A toy walks by sliding its feet. A wheel in each sole must roll when the foot goes forward and lock when it pushes back. This piece is the wheel's core, with its locking teeth.
- Datum: wheel axis along Y, X forward, Z up (mm).
- Axle: fixed steel pin, 2 across.
- Tyre: soft, 12 outside, from y = -3.9 to 1.3. Its bore is 7.7, with six keyways 1.2 wide out to radius 4.5.
- Pawl: falls by its weight at 50 degrees above X, between y = 1.9 and 4.2, and reaches in to radius 3.7. It must stop the wheel turning from X toward Z.
- Housing: free from y = -4.4 to 4.4.
- The floor pulls with up to 4 N at the tyre.
- No more than 4 mm of rolling before it locks.
- 200,000 a year, dust and carpet fluff expected.

Eleven ratchet teeth give a catch every 37.7 / 11 = 3.4 mm of rolling, inside the 4 mm allowed. They stand beside the tyre, from y = 1.4 to 4.2, with tips at radius 4.6 and roots at 3.6. Each steep face has its root 2 degrees behind its tip, so the pawl is drawn in under load and not thrown out. The floor's 4 N at radius 6 becomes about 6 N at the teeth, which is little for this size.

The piece is acetal, which runs on a plain steel pin without oil, in a 2.15 bore. It is injection moulded and parts between drum and ratchet.

The drum is 8 across, 0.3 more than the tyre's bore, so the tyre grips. Six splines carry the push, and they start 0.6 from the drum's end so that the tyre finds its place first. The gate sits in a pocket 0.6 deep in the ratchet's face, where its stub cannot rub on the housing.

The part in FreeCAD (millimetres):

```python
"""Roller."""

import math
import FreeCAD as App
import Part
from FreeCAD import Vector

SHAFT = 2
DRUM = 8
DRUM_Y = -4.2
RATCHET_Y, RATCHET_TEETH, RATCHET_ROOT, RATCHET_TIP = (1.4, 4.2), 11, 3.6, 4.6
GATE_AT, GATE_WELL = (2.35, 0), (1.8, 0.6)  # the pocket in the ratchet's face that takes the gate's stub: place; diameter and depth
PAWL_ANGLE = 50


def prism(points, y0, y1):
    """An outline drawn from y0 to y1."""
    corners = [Vector(x, y0, z) for x, z in points]
    return Part.Face(Part.makePolygon(corners + corners[:1])).extrude(Vector(0, y1 - y0, 0))


def post(at, d, y0, y1, draft=0):
    """A round pin along Y, `d` across at y0, that narrows toward y1 by the draft."""
    base, axis, length = Vector(at[0], y0, at[1]), Vector(0, math.copysign(1, y1 - y0), 0), abs(y1 - y0)
    if draft:
        return Part.makeCone(d / 2, d / 2 - draft * length, length, base, axis)
    return Part.makeCylinder(d / 2, length, base, axis)


def peg(at, d, y0, y1, lead=0.4):
    """A pin with a lead-in at y1."""
    end = y1 - math.copysign(lead, y1 - y0)
    return post(at, d, y0, end).fuse(post(at, d, end, y1, 1))


def polar(radius, angle):
    return radius * math.cos(math.radians(angle)), radius * math.sin(math.radians(angle))


def splines(y0, y1):
    """They key the tyre to its drum."""
    spline = Part.makeBox(1.1, y1 - y0, 1.2, Vector(DRUM / 2 - 0.6, y0, -0.6))
    return [spline.rotated(Vector(0, 0, 0), Vector(0, 1, 0), -60 * k) for k in range(6)]


teeth = [polar(r, PAWL_ANGLE + 360 / RATCHET_TEETH * k + lag) for k in range(RATCHET_TEETH) for r, lag in ((RATCHET_TIP, 0), (RATCHET_ROOT, -2))]
roller = peg((0, 0), DRUM, RATCHET_Y[0], DRUM_Y, 0.3)
roller = roller.multiFuse([prism(teeth, *RATCHET_Y), *splines(DRUM_Y + 0.6, RATCHET_Y[0])]).removeSplitter()
roller = roller.cut(post((0, 0), SHAFT + 0.15, -5, 5))
roller = roller.cut(post(GATE_AT, GATE_WELL[0], RATCHET_Y[1], RATCHET_Y[1] - GATE_WELL[1], 0.2))

result = roller.removeSplitter()
Part.show(result)
```
